We need the first gear on a small toy motor that drives a wheel. Datum: the motor's mounting face, measured along its shaft. The shaft is 1.5 mm, knurled, and ends at 4.6 mm. The motor's round boss stands 1.4 mm high and must not be touched.

It meshes with a 28-tooth plastic gear, module 0.5, 20° pressure angle, profile shift −0.45, whose teeth lie from 2 to 4 mm. The shafts are 9 mm apart, and that stage has to reduce 3.5:1. At the current limit the motor gives about 1 mN m, and it runs at up to 12,000 rpm. Noise matters, as it's a few centimetres from a child's hand. Light grease, no water. Two motors a toy makes 200,000 a year.

A ratio of 3.5 against 28 teeth means 8 teeth. So few would be badly undercut at the root, so the profile is shifted by +0.45. That cancels the mating gear's shift and keeps the 9 mm centre distance.

Strength is no issue: 1 mN m at a 2 mm pitch radius is 0.5 N. Quiet running and grip on the shaft decide instead. Acetal meshes quietly with plastic and holds a press fit, and moulding gives finished teeth at this volume.

The pinion is 3 mm long, from 1.6 to 4.6 mm on the shaft. That covers the whole mating face with some to spare at both ends, and leaves 0.2 mm to the motor's boss. The bore is 1.46 mm, 0.04 under the shaft, with a lead-in at the motor's end. Past the lead-in, 0.87 mm of wall remains between bore and tooth root. A little is taken off each tooth for backlash.

The part in CadQuery (millimetres):

```python
"""Motor pinion. Z = 0 is its outer end, flush with the shaft's end 4.6 mm from the motor's face; Z runs toward the motor."""

import math
import cadquery as cq

LEAD_IN = 0.3  # chamfer of seats and bores
PAW_M = 0.5
PAW_TEETH = (8, 28)
PAW_SHIFT = 0.45
PAW_MOTOR = (15.5, 12, 18.6, 1.5, 4.6)
BACKLASH = 0.1  # of the module, off each tooth


def toward(length, angle):
    return length * math.cos(math.radians(angle)), length * math.sin(math.radians(angle))


def tan(angle):
    return math.tan(math.radians(angle))


def teeth(module, count, shift, z0, z1, thinner=BACKLASH):
    """An involute spur gear of 20 degrees, with a tooth on +X."""
    pitch = module * count / 2
    base, root = pitch * math.cos(math.radians(20)), pitch - (1.25 - shift) * module
    tip = pitch + (1 + shift - 0.2 * (shift > 0)) * module
    involute = lambda a: math.degrees(math.tan(a) - a)
    half = lambda r: math.degrees((math.pi / 2 + 2 * shift * tan(20) - thinner) / count) + involute(math.radians(20)) - involute(math.acos(min(base / r, 1)))
    low = max(base, root) if base > root + 0.05 else root
    middle = (low + tip) / 2
    at = lambda r, side, k: toward(r, k * 360 / count + side * half(r))

    profile = cq.Workplane("XY", origin=(0, 0, z0)).moveTo(*at(root, 1, -1))
    for k in range(count):
        profile = profile.lineTo(*at(root, -1, k))
        if low > root:
            profile = profile.lineTo(*at(low, -1, k))
        profile = (
            profile.threePointArc(at(middle, -1, k), at(tip, -1, k))
            .lineTo(*at(tip, 1, k))
            .threePointArc(at(middle, 1, k), at(low, 1, k))
        )
        if low > root:
            profile = profile.lineTo(*at(root, 1, k))
    return profile.close().extrude(z1 - z0)


bore = PAW_MOTOR[3] - 0.04

result = (
    teeth(PAW_M, PAW_TEETH[0], PAW_SHIFT, 0, 3)
    .faces(">Z")
    .workplane(origin=(0, 0, 3))
    .cskHole(bore, bore + 2 * LEAD_IN, 90)
)
```
